Carries the fuel tank of a slope mower on the inside of its right-hand side plate. Heights are measured from the tank's base.
- Tank: 100 mm across the machine, 220 mm along it and 135 mm high; 2.4 kg full. Four M6 inserts in its base, 56 mm across by 100 mm along, centred.
- Side plate: its inner face is 73 mm outboard of the tank. It has windows there, and only the band from 100 to 132 mm up is solid along the whole tank.
- An actuator works in the gap between tank and plate. With its bolts it comes within 7 mm of the tank, and it reaches 123 mm up.
- Jolts of 5 g, engine vibration, rain and spilt petrol.
- The tank must come off with hand tools.
- One per machine, 300 a year.

The plate's only solid metal clear of the actuator lies above it, so the bracket has to reach up and over it. I bend one strip of 3 mm S235 twice. A 100 mm floor carries the tank, an upright stands against the tank's outer side, and a shelf runs out to the plate.

The shelf's top lies 130 mm up and its underside 127 mm up. It meets the solid band and lies 4 mm above the actuator's highest point. The upright takes 3 of the 7 mm beside the tank.

The strip is 130 mm wide, which covers the 100 mm bolt spacing. At the plate, 2.4 kg on a 123 mm lever gives 2.9 N m, and the bracket's own 0.9 kg adds 0.7 N m. Together they put 18.5 MPa in the shelf. A 5 g jolt makes that about 93 MPa.

Laser cutting and two bends need no special tool. The shelf's edge is welded to the plate along both faces, before the actuator goes in, and four 6.6 mm holes let the tank unbolt from below. Only 2 mm of plate stands between the shelf's top and the window above, so the upper fillet has 2 mm legs and the lower one 3 mm. At 5 g, 18 N m across the sheet's 3 mm pulls on the upper fillet with 6 kN, or 33 MPa on its 1.4 mm throat.

The part in OpenSCAD (millimetres):

```openscad
// Tank bracket.

$fn = 96;

SIDES = [1, -1];  // left, right

DECK_T = 3;
CLEAR_6 = 6.6;  // clearance hole
SIDE_IN = 418;
TANK = [100, 220, 135];
TANK_AT = [-295, -190, 370];
TANK_BOLTS = [56, 100];
BRACKET_W = 130;
SHELF_Z = 500;

wall = -SIDE_IN - TANK_AT[0];
back = -TANK[0] / 2;
top = SHELF_Z - TANK_AT[2];

r_in = DECK_T;  // inside radius of the bends
r_out = r_in + DECK_T;
eps = 0.01;

function arc(centre, r, from, to, steps = $fn / 4) =
    [for (i = [0 : steps])
        let (a = from + (to - from) * i / steps)
        centre + r * [cos(a), sin(a)]];

// The section of the bent sheet.
module folded() {
    low = [back + r_in, r_in];
    high = [back - r_out, top - r_out];
    polygon(concat(
        [[TANK[0] / 2, 0]],
        arc(low, r_in, 270, 180),
        arc(high, r_out, 0, 90),
        [[wall, top], [wall, top - DECK_T]],
        arc(high, r_in, 90, 0),
        arc(low, r_out, 180, 270),
        [[TANK[0] / 2, -DECK_T]]
    ));
}

module bracket() {
    difference() {
        rotate([90, 0, 0])
            linear_extrude(BRACKET_W, center = true)
                folded();
        for (i = SIDES, j = SIDES)
            translate([i * TANK_BOLTS[0] / 2, j * TANK_BOLTS[1] / 2, -DECK_T - eps])
                cylinder(d = CLEAR_6, h = DECK_T + 2 * eps);
    }
}

bracket();
```
